This panel closes the inner side of the right beam's end cover on a laser cutting machine, where sparks and hands would otherwise reach the beam. Measured from the machine's end and from the panel's lower edge, it meets a sloping 1.9 mm nose sheet. That sheet's inner face rises from 2 mm at the bottom to 137 mm at 578 mm height, then runs level to 195 mm; its inner bend radius is 1.9 mm. From there on the top must be flush with a rail cover at 555 mm. The cover's side stands 17 mm behind the panel; a steel bar 15.9 mm wide and 6.35 mm high, welded behind the panel's top edge from 200 mm to its end, fills all but 1.3 mm of that gap. The fume plenum starts at 1,810 mm. Bars on the beam offer M6 threads at 330, 1,000 and 1,700 mm, each at heights of 105 and 345 mm. It carries only knocks and leaning hands; 40 are made a year.

Nothing here needs a fold: the nose stiffens the front edge, the welded bar stiffens the top edge, and six screws hold the rest with at most 700 mm between them. A flat blank of 1.9 mm DC01, laser-cut, matches the nose sheet's thickness and welds to it without burning through.

The front edge follows the nose's inner face, so the nose covers the cut edge. A small corner is taken off at the top of the slope, because a sharp one would foul the nose's bend radius. Behind 195 mm the top steps down from 578 to 555 mm, level with the rail cover. The length of 1,810 mm ends at the plenum. Holes of 6.6 mm would leave the M6 screws only 0.3 mm of play each way, while bars that have been welded to the beam can stand 1 to 2 mm out of place, so some screws would miss their threads. The six holes are therefore 10 mm, which gives 2 mm each way, and each screw takes an 18 mm washer, since its head alone is hardly wider than the hole. The model leaves out the washers and the welded bar, which are pieces of their own.

CAD program (CadQuery, mm):

```python
"""Rear inner panel."""

import math
import cadquery as cq

SHEET = 1.9
SCREW_HOLE = 10  # lets an M6 screw find its thread in a welded bar; takes an 18 mm washer
GRID_TOP = 870
CAP_Z = 315
CAP_H = 580
CAP_SLANT = 135
CAP_LEDGE = 195
REAR_PANEL_L = 1810
PANEL_SCREW_ZS = (420, 660)
REAR_BAR_YS = (330, 1000, 1700)

length = REAR_PANEL_L
bar_ys = REAR_BAR_YS

slope, top, low = CAP_SLANT / CAP_H, CAP_H - SHEET, GRID_TOP - CAP_Z
edge = SHEET * math.hypot(1, slope)

panel = (
    cq.Workplane("YZ")
    .polyline([
        (edge, 0),
        (length, 0),
        (length, low),
        (CAP_LEDGE, low),
        (CAP_LEDGE, top),
        (edge + slope * top + 3, top),
        (edge + slope * (top - 3), top - 3),
    ])
    .close()
    .pushPoints([(y, z - CAP_Z) for y in bar_ys for z in PANEL_SCREW_ZS])
    .circle(SCREW_HOLE / 2)
    .extrude(SHEET)
)

result = panel
```
